When a tilting table overruns its roll range, a buffer under it meets a fixed cradle. This part holds the buffer at the right height beneath the welded steel table. Heights are above the roll axis with the table level.

- The buffer is 80 mm in diameter and 50 mm high, on a steel plate with an M12 × 20 stud. Its tip belongs at 34 mm, 185 mm out from the axis.
- Above is a pad whose underside lies at 148 mm and which ends 194 mm out.
- A rib 10 mm thick, centred 200 mm out, hangs down to 140 mm and runs parallel to the roll axis.
- Impact: 70 kN along the buffer's axis.
- The place can't be reached for adjustment later.
- Two per table, 24 a year; indoors.

The buffer's plate must sit at 34 + 50 = 84 mm and the pad is at 148, so the post is 64 mm long. I make it from 80 mm bright S355 bar, the buffer's own diameter, so the plate is backed all over. Even the 3,200 mm² that bears on the pad sees only 70,000 / 3,200 = 22 MPa; the diameter comes from the buffer, not from strength.

The rib hangs 8 mm below the pad, right through the post's footprint. A slot 12 mm wide and 10 mm deep, 15 mm off centre, lets the post stand astride it with 1 mm on each side and 2 mm under it. It is then welded to pad and rib. A slot 8 mm deep would have no play in depth: a rib that hangs 8.5 mm would hold the post 0.5 mm off the pad, and the buffer as much too low. At 10 mm, the post still seats on the pad when welding leaves the rib up to 2 mm low.

The bar is faced at both ends, which fixes the height without adjustment. The lower end is tapped M12, 24 mm deep, so the 20 mm stud can't bottom before its plate seats.

The part in build123d (millimetres):

```python
"""Stop post. Hangs under the pad's edge, astride the rib beside it.

z = 0 is its lower end, where the buffer's plate seats, 84 mm above the roll axis. Its centre line is 185 mm out from that axis, and +x points outward.
"""

from build123d import *

RIB_T = 10
PAD_PLAY = 1
SEAT_DEPTH = 2
TABLE_RIBS = (-575, -200, 200, 575)
PAD_RECESS = 10  # the rib's lower edge lies this far below AXIS_H
AXIS_H = 150
STOP_X = 185
STOP_FACE = 34
STOP_D = 80
STOP_BUFFER_H = 50
STOP_STUD = 12
STOP_THREAD = 24
STOP_SLOT_PLAY = 2  # under the rib, so that the post seats on the pad even if the rib hangs low
METRIC = {4: (0.7, 3.3, 4.5, 7, 4, 3), 5: (0.8, 4.2, 5.5, 8.5, 5, 4), 6: (1, 5, 6.6, 10, 6, 5), 8: (1.25, 6.8, 9, 13, 8, 6),
          10: (1.5, 8.5, 11, 16, 10, 8), 12: (1.75, 10.2, 13.5, 18, 12, 10), 16: (2, 14, 17.5, 24, 16, 14)}
LOW = (Align.CENTER, Align.CENTER, Align.MIN)
HIGH = (Align.CENTER, Align.CENTER, Align.MAX)


def tapped(d, depth):
    """Blind tapped holes, drilled three pitches deeper than their thread."""
    pitch, core = METRIC[d][:2]
    Cylinder(d / 2, depth, align=HIGH, mode=Mode.SUBTRACT)
    Cylinder(core / 2, depth + 3 * pitch, align=HIGH, mode=Mode.SUBTRACT)


TABLE_Z, PAD_Z = AXIS_H - PAD_RECESS, AXIS_H - SEAT_DEPTH  # the rib's lower edge and the pad's underside, over the roll axis
STOP_POST_Z = STOP_FACE + STOP_BUFFER_H
STOP_POST_L = PAD_Z - STOP_POST_Z
STOP_SLOT_X, STOP_SLOT_W, STOP_SLOT_H = TABLE_RIBS[2] - STOP_X, RIB_T + 2 * PAD_PLAY, PAD_Z - TABLE_Z + STOP_SLOT_PLAY

with BuildPart() as post:
    Cylinder(STOP_D / 2, STOP_POST_L, align=LOW)
    with Locations((STOP_SLOT_X, 0, STOP_POST_L)):
        Box(STOP_SLOT_W, STOP_D, STOP_SLOT_H, align=HIGH, mode=Mode.SUBTRACT)
    with Locations(Rot(180, 0, 0)):
        tapped(STOP_STUD, STOP_THREAD)

result = post.part
```
